The binocular case needs its lid. Heights are in mm from the case's underside. Front and back walls are both 2 thick, 94 apart over their outer faces, 193 wide at the top, and end at 117.5. The contents stand up to 123.

The lid is sewn to the outside of the back wall and must swing open far enough to lift the binoculars straight out, thousands of times. It closes on a press stud in the middle of the front wall at height 83; the stud holds the lid's inner face 3.6 off that wall, and its cap has a 3 mm shank. A cold or gloved hand has to find the edge and pull it open. Rain should run off it. Yearly need: 5,000.

Leather can be its own hinge, so the lid is one die-cut piece, 2 mm thick, with no hinge parts to buy or rust. A 15 mm tab is sewn to the back wall, and the piece then bends over the top and down the front.

Both bends have a 9 mm radius at mid-thickness. The rear one flexes at every opening, and a sharp fold would crack there first. The inside of the top lies at 125.5 mm, 2.5 mm above the contents. The top is long enough to reach past the front wall and leave the stud's 3.6 mm.

The front flap is 45 mm long and covers the case's mouth against rain. Its 3 mm stud hole leaves 10.5 mm of leather below the centre to grip. The lid is 193 mm wide across the top, like the walls, and narrows to 188.5 mm at its ends.

The part in CadQuery (millimetres):

```python
"""Case lid. X points up the case and Z toward its front.

The origin is the middle of the tab's lower edge, at mid-thickness, 102.5 above the case's underside.
"""

from math import radians, tan
import cadquery as cq

PUNCH = 3
CASE_W, CASE_H, CASE_DEPTH, HIDE, LEAN = 168, 127.5, 94, 2, 6
FOLD_R = 4
LID_R = 9
FLAP = 45
FLAP_W = 188.5
SNAP_Z = 83
SNAP_GAP = 3.6
WALL_H = CASE_H - HIDE - FOLD_R - LID_R
LID_TAB = 15  # sewn to the back of the case
LID_H = CASE_DEPTH + HIDE + SNAP_GAP
LID_W = CASE_W + 2 * (WALL_H + FOLD_R - HIDE / 2) * tan(radians(LEAN)) + 0.5
SNAP_AT = CASE_H - HIDE / 2 - LID_R - SNAP_Z

half = HIDE / 2
outer_r, inner_r = LID_R + half, LID_R - half
lid_x = LID_TAB + LID_R

# top of the lid with its two bends
top = (
    cq.Workplane("XZ")
    .moveTo(LID_TAB, -half)
    .radiusArc((lid_x + half, LID_R), -outer_r)
    .lineTo(lid_x + half, LID_H - LID_R)
    .radiusArc((LID_TAB, LID_H + half), -outer_r)
    .lineTo(LID_TAB, LID_H - half)
    .radiusArc((lid_x - half, LID_H - LID_R), inner_r)
    .lineTo(lid_x - half, LID_R)
    .radiusArc((LID_TAB, half), inner_r)
    .close()
    .extrude(LID_W / 2, both=True)
)

# tapered tab
tab = (
    cq.Workplane("XY")
    .polyline([(0, -FLAP_W / 2), (LID_TAB, -LID_W / 2), (LID_TAB, LID_W / 2), (0, FLAP_W / 2)])
    .close()
    .extrude(half, both=True)
)

# tapered flap with the snap hole
flap_end = LID_TAB - FLAP
flap = (
    cq.Workplane("XY", origin=(0, 0, LID_H))
    .polyline([(flap_end, -FLAP_W / 2), (LID_TAB, -LID_W / 2), (LID_TAB, LID_W / 2), (flap_end, FLAP_W / 2)])
    .close()
    .moveTo(LID_TAB - SNAP_AT, 0)
    .circle(PUNCH / 2)
    .extrude(half, both=True)
)

result = top.union(tab).union(flap)
```
